This part holds a gripper on the last joint of a robot arm, some 570 mm from the shoulder, where every gram costs lifting torque. The datum is the joint's hub face and axis. The hub has a 7.95 mm pilot 2 mm long, 2.5 mm pins 7.5 mm above and 7 mm below centre, standing 2 mm out, and takes four M2.5 screws on a 15 mm circle at 45°. The gripper's frame bolts on 37 mm ahead, with M3 screws at ±6 mm, 39 mm above and 18.5 mm below centre. Its servo, 20 mm wide, hangs back into this part to 6 mm from the datum, from 11 mm below centre to 29 mm above, with a 4 mm stub ending at 2.5 mm. A plug of 10 × 5.3 mm enters its side 14 mm ahead of the datum, at axis height. Bending at the hub is 0.7 N m. Quantity: 400 a year.

Light loads and a costly place on the arm call for an open nylon box. I sinter it in PA12: at 400 a year no mould is needed, and the powder process makes the struts and the hollow in one go.

The box is 30 mm wide with 3.5 mm walls, 1.5 mm clear of the servo at its sides. Top and bottom are crossed struts 3 mm wide. Each side has one diagonal, placed so that the plug passes beside it.

The rear wall is 5.5 mm thick, but only 3 mm in a 22 mm recess, so that the screw heads stay clear of the servo. Nylon creeps under a tight screw, so the 4 mm holes there take brass sleeves. The pilot hole is reamed to 8 mm; one pin sets the angle in a slot, and the other has room.

A front flange 6.5 mm thick holds four M3 inserts. Held sideways, one pair takes at most 0.7 / 0.012 = 58 N.

The part in build123d (millimetres):

```python
"""Gripper cage: z forward, y up, origin on the axis at the hub's face."""

import math
from collections import namedtuple
from build123d import *

Holes = namedtuple("Holes", "at way d depth kind", defaults=["plain"])  # kind: plain, flat, sunk, ream, blind ream, tap, blind tap
UP = (0, 0, 1)
DOWN = (0, 0, -1)
PITCH = {2.5: 0.45, 3: 0.5, 4: 0.7, 5: 0.8}
SINK = {3.4: 6.8, 4.5: 9}  # countersinks for ISO 10642 heads, by clearance hole
RUN_OUT = 4  # pitches of core hole under a blind thread
REAM_STOCK, REAM_RUN_OUT = 0.2, 0.5  # what the drill leaves for a reamer, and how far it runs ahead in a blind hole
BASED = (Align.CENTER, Align.CENTER, Align.MIN)


def ring(radius, angles, z=0):
    return [(radius * math.cos(math.radians(a)), radius * math.sin(math.radians(a)), z) for a in angles]


def both(values):
    return [sign * v for v in values for sign in (-1, 1)]


def at_z(points, z):
    return [(p[0], p[1], z) for p in points]


Servo = namedtuple("Servo", "near far width depth corner horn_d horn_gap horn_h screw circle")
SMALL = Servo(11, 29, 20, 36, 1.5, 19.9, 0.5, 4.5, 2.5, 7.5)
HORN_ANGLES = range(45, 360, 90)
SMALL_DOWELS = [(SMALL.circle, 0, 0), (-7, 0, 0)]
UPRIGHT_DOWELS = [(-y, x, 0) for x, y, _ in SMALL_DOWELS]  # of a servo that stands upright
TOOL_PILOT_D = 8
CAGE_W, CAGE_LOW, CAGE_TOP, CAGE_L, CAGE_WALL, CAGE_BACK, CAGE_SEAT = 30, -16, 35, 37, 3.5, 5.5, 3
CAGE_FLANGE, CAGE_CORNER, CAGE_RECESS_D, STRUT_W, NOOK_R = 6.5, 2, 22, 3, 0.6
LIMITER_D = 4
CAGE_SLOT = (3.4, 2.6)  # the pilot centres the cage; one dowel clocks it in this slot, and the other has room
FRAME_TOP = 44
FRAME_LOW = -24
FRAME_CHIN = (12, 20)
FRAME_SCREWS = [(x, y) for y in (39, -18.5) for x in both([6])]
INSERT_D = 4
CAGE_HORN_HOLES = Holes(ring(SMALL.circle, HORN_ANGLES, CAGE_SEAT), DOWN, LIMITER_D, CAGE_SEAT)
CAGE_PILOT_HOLE = Holes([(0, 0, 0)], UP, TOOL_PILOT_D, CAGE_SEAT, "ream")
CAGE_DOWEL_HOLE = Holes(UPRIGHT_DOWELS[1:], UP, 3.2, CAGE_SEAT)
CAGE_INSERT_HOLES = Holes(at_z(FRAME_SCREWS, CAGE_L), DOWN, INSERT_D, CAGE_FLANGE)


def mouth(point, way):
    """A place whose z points along way."""
    return Plane(origin=point, z_dir=way).location


def bore(*groups):
    """Cuts groups of holes into the piece that is being built."""
    for holes in groups:
        with Locations(*[mouth(p, holes.way) for p in holes.at]):
            Cylinder(holes.d / 2, holes.depth, align=BASED, mode=Mode.SUBTRACT)
            if holes.kind == "sunk":
                Cone(SINK[holes.d] / 2, holes.d / 2, (SINK[holes.d] - holes.d) / 2, align=BASED, mode=Mode.SUBTRACT)
            if holes.kind == "blind tap":
                Cylinder((holes.d - PITCH[holes.d]) / 2, holes.depth + RUN_OUT * PITCH[holes.d], align=BASED, mode=Mode.SUBTRACT)
            if holes.kind == "blind ream":
                Cylinder(round(holes.d - REAM_STOCK, 1) / 2, holes.depth + REAM_RUN_OUT, align=BASED, mode=Mode.SUBTRACT)


def block(xs, ys, zs, mode=Mode.ADD):
    with Locations(tuple(sum(span) / 2 for span in (xs, ys, zs))):
        Box(*[abs(b - a) for a, b in (xs, ys, zs)], mode=mode)


def disc(d, z0, z1, mode=Mode.ADD):
    with Locations((0, 0, z0)):
        Cylinder(d / 2, z1 - z0, align=BASED, mode=mode)


def outline(corners, plane=Plane.XY):
    """A face through corners (u, v) or (u, v, radius), on a plane."""
    with BuildSketch() as sketch:
        with BuildLine():
            Polyline(*[c[:2] for c in corners], close=True)
        make_face()
        for u, v, radius in (c for c in corners if len(c) == 3):
            fillet(sketch.vertices().sort_by_distance((u, v, 0))[0], radius)
    return plane * sketch.sketch


def window(us, vs, radius, plane=Plane.XY):
    return outline([(us[0], vs[0], radius), (us[1], vs[0], radius), (us[1], vs[1], radius), (us[0], vs[1], radius)], plane)


def mirrored(half):
    """The corners of an outline that is the same on both sides of u = 0."""
    return [*half, *[(-c[0], *c[1:]) for c in reversed(half)]]


def truss(us, vs, diagonals, plane):
    """The openings that a window leaves between its diagonal struts."""
    w, h = us[1] - us[0], vs[1] - vs[0]
    with BuildSketch(plane) as sketch:
        with Locations((sum(us) / 2, sum(vs) / 2)):
            Rectangle(w, h)
            for sign in diagonals:
                Rectangle(2 * (w + h), STRUT_W, rotation=sign * math.degrees(math.atan2(h, w)), mode=Mode.SUBTRACT)
        fillet(sketch.vertices(), NOOK_R)
    return sketch.sketch


CAGE_INSIDE = both([CAGE_W / 2 - CAGE_WALL]), (CAGE_LOW + CAGE_WALL, CAGE_TOP - CAGE_WALL)
TRUSS_SPAN = (CAGE_BACK, CAGE_L - CAGE_FLANGE - 1)


def cage_trusses():
    """Crossed struts above and below, one strut in each side."""
    return truss(CAGE_INSIDE[0], TRUSS_SPAN, (-1, 1), Plane.XZ), truss(CAGE_INSIDE[1], TRUSS_SPAN, (-1,), Plane.YZ)


half, chin = CAGE_W / 2, FRAME_CHIN[0]
with BuildPart() as cage:
    block(both([half]), (CAGE_LOW, CAGE_TOP), (0, CAGE_L))
    extrude(outline(mirrored([(chin, FRAME_LOW, 3), (half, FRAME_LOW + half - chin), (half, FRAME_TOP, 3)]), Plane.XY.offset(CAGE_L)), CAGE_FLANGE, dir=DOWN)
    extrude(window(*CAGE_INSIDE, CAGE_CORNER, Plane.XY.offset(CAGE_BACK)), CAGE_L, dir=UP, mode=Mode.SUBTRACT)
    disc(CAGE_RECESS_D, CAGE_SEAT, CAGE_BACK, Mode.SUBTRACT)
    for openings in cage_trusses():
        extrude(openings, FRAME_TOP, both=True, mode=Mode.SUBTRACT)
    with BuildSketch():
        with Locations(UPRIGHT_DOWELS[0]):
            SlotOverall(*CAGE_SLOT, rotation=90)
    extrude(amount=CAGE_SEAT, mode=Mode.SUBTRACT)
    bore(CAGE_PILOT_HOLE, CAGE_DOWEL_HOLE, CAGE_HORN_HOLES, CAGE_INSERT_HOLES)

result = cage.part
```
